With this lever the user latches an oven door: swung from straight out to flat along the door, it draws a spindle 6 mm outward and must then stay shut by itself, and when straight out it also turns the spindle a quarter turn, clockwise to open as the user sees it, which the user must be able to guess. The spindle's head is 13 mm wide and 18 mm high, reaches 7 mm in front of a 5 mm cross pin and is joined to the lever by that pin; the pin's axis stands 21 mm from a flat round seat of 24 mm when latched and 15 mm when lifted, and the seat is 3 mm proud of the door. Springs in the door pull the spindle inward with about 60 N, a hand presses the tip with up to 80 N, and the lever is wiped with alcohol; 1,000 a year.

The lever is a cam with a grip, hollow toward the door. I mould it in glass-filled nylon, because cutting that shape would take too much handwork. Walls are mostly 3 to 4 mm with 1° of draft, and the pin hole is drilled, since it lies across the mould's opening.

The tip is 105 mm from the pin and moves about 165 mm for 6 mm of draw, a mean advantage of 27. The cam's 13 mm arc is centred 2 mm past the pin. Its highest point is therefore 21.25 mm, and the lever must pass it before it rests on its flat at 21 mm. The spindle's pull then holds it shut.

Two 5 mm cheeks straddle the spindle's head, and an opening in front lets the head clear as the lever lifts. Fingers have about 24 mm behind the grip. Its weakest section, 30 mm below the pin, sees 80 × 75 / 310 = 19 MPa. A raised arrow shows the turn. It curls clockwise and so reads the same in both positions, which a straight one can't: with the lever straight out the arrow lies on top, which opening rolls to the right, while the latched lever hangs below the spindle, where clockwise is to the left.

CAD program (CadQuery, mm):

```python
"""Handle."""

import math

import cadquery as cq

CAM_SHUT = 21
CAM_OPEN = 15
CAM_R = 13
HANDLE_FACE = [(10.7, 16), (13.5, -9), (13.5, -13), (12, -85), (8.3, -106)]  # half widths down the handle
HANDLE_HOLLOW = [(7.35, 16), (7.35, -3), (9.7, -13), (9, -85), (6, -102)]
HANDLE_FRONT = [(14.7, 10.5), (-13, 14), (-85, 14), (-104.8, 5)]  # heights along the handle
HANDLE_CEILING = [(17, 5), (9.5, 5), (-13, 11), (-84.5, 11), (-104, 2)]
HANDLE_BACK = [(-105, -2), (-85, 3), (-30, 0), (-13, -CAM_SHUT), (CAM_OPEN - CAM_R, -CAM_SHUT)]
HEAD_FLATS = 13
PIN_D = 5


def handle_block(face, side):
    """What lies within a drafted face outline and a side outline."""
    outline = face[::-1] + [(-x, y) for x, y in face]
    block = cq.Workplane("XY", origin=(0, 0, -CAM_SHUT)).polyline(outline).close().extrude(40, taper=1)
    return block.intersect(side.extrude(20, both=True))


def handle_side(points):
    """The handle's back edge and cam, closed through the given points."""
    reach = CAM_R * math.sqrt(0.5)
    side = (
        cq.Workplane("YZ")
        .moveTo(*HANDLE_BACK[-1])
        .threePointArc(
            (CAM_OPEN - CAM_R + reach, CAM_R - CAM_SHUT - reach),
            (CAM_OPEN, CAM_R - CAM_SHUT),
        )
    )
    for point in points + HANDLE_BACK[:-1]:
        side = side.lineTo(*point)
    return side.close()


def handle_hollow():
    outline = HANDLE_CEILING + [(HANDLE_CEILING[-1][0], -25), (HANDLE_CEILING[0][0], -25)]
    return handle_block(HANDLE_HOLLOW, cq.Workplane("YZ").polyline(outline).close())


drilled = True

handle = handle_block(HANDLE_FACE, handle_side(HANDLE_FRONT)).cut(handle_hollow())

flare = 2 * 12 * math.tan(math.radians(1))
head = (
    cq.Workplane("XY", origin=(0, 0, 4))
    .rect(HEAD_FLATS + 0.3, 19)
    .workplane(offset=12)
    .rect(HEAD_FLATS + 0.3 + flare, 19 + flare)
    .loft(ruled=True)
)
handle = handle.cut(head)

# plaque, round a raised arrow that curls clockwise, the way to open
plaque = (
    cq.Workplane("XY", origin=(0, -76, HANDLE_FRONT[2][1]))
    .rect(15, 13)
    .moveTo(-6, -0.5)
    .threePointArc((-1, 4.5), (4, -0.5))
    .lineTo(5.5, -0.5)
    .lineTo(3, -4.5)
    .lineTo(0.5, -0.5)
    .lineTo(2, -0.5)
    .threePointArc((-1, 2.5), (-4, -0.5))
    .close()
    .extrude(-0.5)
)
handle = handle.cut(plaque)

if drilled:
    handle = handle.cut(cq.Workplane("YZ").circle(PIN_D / 2 + 0.05).extrude(20, both=True))

result = handle
```
